Three inductive switches ride on a robot's carriage plate, and each must sit with its mounting face 29 mm away from the plate. This part fills that distance. The switch is 18 mm square and 35 mm long, with two holes for M3 screws 11 mm apart, on a line 10 mm from its tail and 25 mm from its nose. Two of them sense through the nose, one through the face away from the plate. At one place the seat is the plate's own edge, 20 mm thick, and the line of the screws lies 6.5 mm from the rim on the switch's tail side. Hard stops reach 18 m/s² and the switch weighs 45 g, so the forces are small, but the switch must not turn or tremble, since it reads a target only 2.5 mm away. 900 a year.

Two long M3 screws can hold the switch and this part together, so it needs only two 3.4 mm through holes, 11 mm apart, and no threads. At 18 m/s² the switch pulls with 0.8 N; what counts is a broad, square seat that keeps the screws from bending.

The block is 20 mm wide, 1 mm more than the switch on each side. Along the switch it reaches 6 mm from the screws toward the tail, which keeps it 0.5 mm inside the plate's rim, and 8 mm toward the nose. Its metal thus ends 17 mm short of the nose.

It is milled from 6061, with both end faces cut parallel at 29 mm. One piece serves all three places.

The model, in build123d:

```python
"""Switch spacer."""

from build123d import *

X, Y, Z = Vector(1, 0, 0), Vector(0, 1, 0), Vector(0, 0, 1)
CUT = Mode.SUBTRACT
CARRIAGE_X1 = 182
SWITCH_SQUARE = 18
SWITCH_HOLES = 11
SWITCH_X = 220
CLEARANCE = {3: 3.4, 4: 4.5, 5: 5.5, 6: 6.6, 8: 9}


def grid(dx, dy, z=0, x=0, y=0):
    """Places on the corners of a rectangle; two if a side is 0."""
    return [Pos(x + i, y + j, z) for i in sorted({-dx / 2, dx / 2}) for j in sorted({-dy / 2, dy / 2})]


def outline(*corners):
    """A face through corners (x, y) or (x, y, radius)."""
    face = Face(Wire.make_polygon([c[:2] for c in corners]))
    for x, y, r in (c for c in corners if len(c) == 3):
        face = face.fillet_2d(r, [face.vertices().sort_by_distance((x, y, 0))[0]])
    return face if face.normal_at().Z > 0 else -face


def oblong(x0, x1, y0, y1, r=0):
    return outline(*[(x, y, r) if r else (x, y) for x, y in ((x0, y0), (x1, y0), (x1, y1), (x0, y1))])


def pad(faces, along, start, end, mode=Mode.ADD):
    """Extrudes sketches from start to end along X (drawn in y, z), Y (in x, z) or Z (in x, y)."""
    plane = Plane.YZ if along == X else Plane.XZ if along == Y else Plane.XY
    faces = faces if isinstance(faces, list) else [faces]
    extrude([f.moved(Pos(along * start) * plane.location) for f in faces], amount=end - start, dir=along, mode=mode)


def peg(d, z0, z1, places=(Pos(),), mode=Mode.ADD):
    with Locations(*[p * Pos(0, 0, (z0 + z1) / 2) for p in places]):
        Cylinder(d / 2, z1 - z0, mode=mode)


def bore(d, z0, z1, places=(Pos(),)):
    peg(d, z0, z1, places, CUT)


SPACER_L = SWITCH_X - SWITCH_SQUARE / 2 - CARRIAGE_X1

with BuildPart() as spacer:
    pad(oblong(-6, 8, -SWITCH_SQUARE / 2 - 1, SWITCH_SQUARE / 2 + 1, 2), Z, 0, SPACER_L)
    bore(CLEARANCE[3], 0, SPACER_L, grid(0, SWITCH_HOLES))

result = spacer.part
```
